A smith's arm with its hammer is lifted by a push rod and falls by its own weight, once a turn, in an automaton made 100 times a year. The datum is the shoulder axis, x toward the anvil, and depth counts forward from the smith's middle plane. The arm turns on a 3 mm screw between faces at depths of 10.4 and 18.8 mm. The rod has a ball tip of 3 mm radius at x 9, depth 15.5; the ball's centre rises from 14.8 to 1.8 mm below the axis. At the top, the rod's guide turns each side force into 5.7 times as much reaction, so the tip should be pushed almost straight down. The hammer lands on a horseshoe around x 33, 15 mm below the axis, between depths of 7 and 14. The tongs end at depth 4.1. The hammer head must rise at least 30 mm.

The falling weight belongs at the end, so the hammer's head is 9 x 16 x 11 mm, printed with thick walls and centred at x 32.4. The arm is 6 mm thick and slopes down at 33°.

At the top of the lift, about 71°, that underside would be 38° steep, and the rod would stick in its guide from a friction of 1/(5.7 x tan 38°) = 0.22. A pad under the arm, about 1 mm high, gives the ball a face only 6.5° from level. At rest the ball is 0.5 mm clear, so the horseshoe takes the blow.

Allowing 4° for play, the head rises 34 mm. A boss lengthens the 3.3 mm bore to 7.8 mm, which leaves 0.3 mm at each end and limits sway at the hammer to about 1.2 mm. The tongs sway as much on a like bore, and end play adds about 0.3 mm: pushed toward each other, the two close in by 2.7 mm. A head 12 mm thick would be only 2.4 mm from the tongs and could hit them. At 11 mm, with the inner side cut back, the gap is 3.4 mm, of which 0.7 mm is left at worst. The head still meets the horseshoe between depths of 7.5 and 14 mm.

It is PLA, printed on its outer side. The pad slopes back there so that it needs no support.

The model, in build123d:

```python
"""Hammer arm, lying at rest. The origin is on the shoulder axis at the arm's outer face, at a depth of 18.5 mm; x points to the anvil, y up and z forward."""

from math import cos, hypot, radians, sin
from build123d import *

RUN_PLAY = 0.3  # on the diameter
SCREW_D = 3
BOX_H = 72
BASE_T = 5
FOOT_H = 6
DECK_T = 5
BOX_Z = FOOT_H + BASE_T
DECK_Z = BOX_Z + BOX_H
TOP_Z = DECK_Z + DECK_T
SHOULDER_H, SHOULDER_D = 48, 8.5
SHOULDER_Z = TOP_Z + SHOULDER_H
ARM_T, ARM_HUB_D, ARM_UNDER, ARM_OVER, ARM_SLOPE = 6, 11, 4, 2.8, 33
ARM_BOSS_L = 1.8  # lengthens the bore, to limit the hammer's sway toward the tongs
PAD_SLOPE, PAD_UNDER, PAD_REACH = 65, -0.2, 10  # the face of the pad on which the rod holds the raised hammer
PAD_END, PAD_R, PAD_SINK, PAD_EASE = 15, 1, 1.2, 1.5  # the pad runs out toward the hand and toward the arm's outer side
HAND_D, HAND_X, HAND_Z = 7.6, 16.8, -12.2
HANDLE_W, HANDLE_SLOPE, HANDLE_DROP = 3.7, 20, 0.3
HAMMER_X, HAMMER_W, HAMMER_H, HAMMER_T, HAMMER_R = 32.4, 9, 16, 11, 0.8  # thin enough to clear the tongs when both arms sway
STUMP_H = 12
ANVIL_H = 18
SHOE_T = 3
ANVIL_Z = TOP_Z + STUMP_H
SHOE_Z = ANVIL_Z + ANVIL_H - SHOULDER_Z  # below the shoulder axis
STRIKE_Z = SHOE_Z + SHOE_T
HANGING = (Align.CENTER, Align.CENTER, Align.MAX)


def polar(r, angle):
    return Vector(r * cos(radians(angle)), r * sin(radians(angle)))


reach = hypot(HAND_X, HAND_Z)
pad_root, pad_crest = (polar(r, -PAD_SLOPE) + polar(PAD_UNDER, -PAD_SLOPE - 90) for r in (ARM_HUB_D / 2, PAD_REACH))
pad_end = polar(PAD_END, -ARM_SLOPE) + polar(ARM_UNDER, -ARM_SLOPE - 90)
with BuildPart() as arm:
    with BuildSketch():
        Circle(ARM_HUB_D / 2)
        with Locations(Rot(0, 0, -ARM_SLOPE) * Pos(0, -ARM_UNDER)):
            Rectangle(reach, ARM_UNDER + ARM_OVER, align=Align.MIN)
        with Locations((HAND_X, HAND_Z)):
            Circle(HAND_D / 2)
        with Locations((HAND_X, HAND_Z - HANDLE_DROP)):
            Rectangle(HAMMER_X - HAND_X, HANDLE_W, rotation=HANDLE_SLOPE, align=(Align.MIN, Align.CENTER))
    extrude(amount=ARM_T, dir=(0, 0, -1))
    # Pad that lies nearly level on the rod at the top of the lift, so that the rod doesn't wedge in its guide
    for z, sink in ((0, PAD_SINK), (-PAD_EASE, 0), (-ARM_T, 0)):
        with BuildSketch(Plane(origin=polar(sink, 90 - ARM_SLOPE) + (0, 0, z))) as pad:
            Polygon(pad_root, pad_crest, pad_end, align=None)
            fillet(pad.vertices().sort_by_distance(pad_crest)[0], PAD_R)
    loft(ruled=True)
    with BuildSketch():
        with Locations((HAMMER_X, STRIKE_Z + HAMMER_H / 2)):
            RectangleRounded(HAMMER_W, HAMMER_H, HAMMER_R)
    extrude(amount=HAMMER_T, dir=(0, 0, -1))
    Cylinder(SHOULDER_D / 2, ARM_T + ARM_BOSS_L, align=HANGING)
    Hole((SCREW_D + RUN_PLAY) / 2)

result = arm.part
```
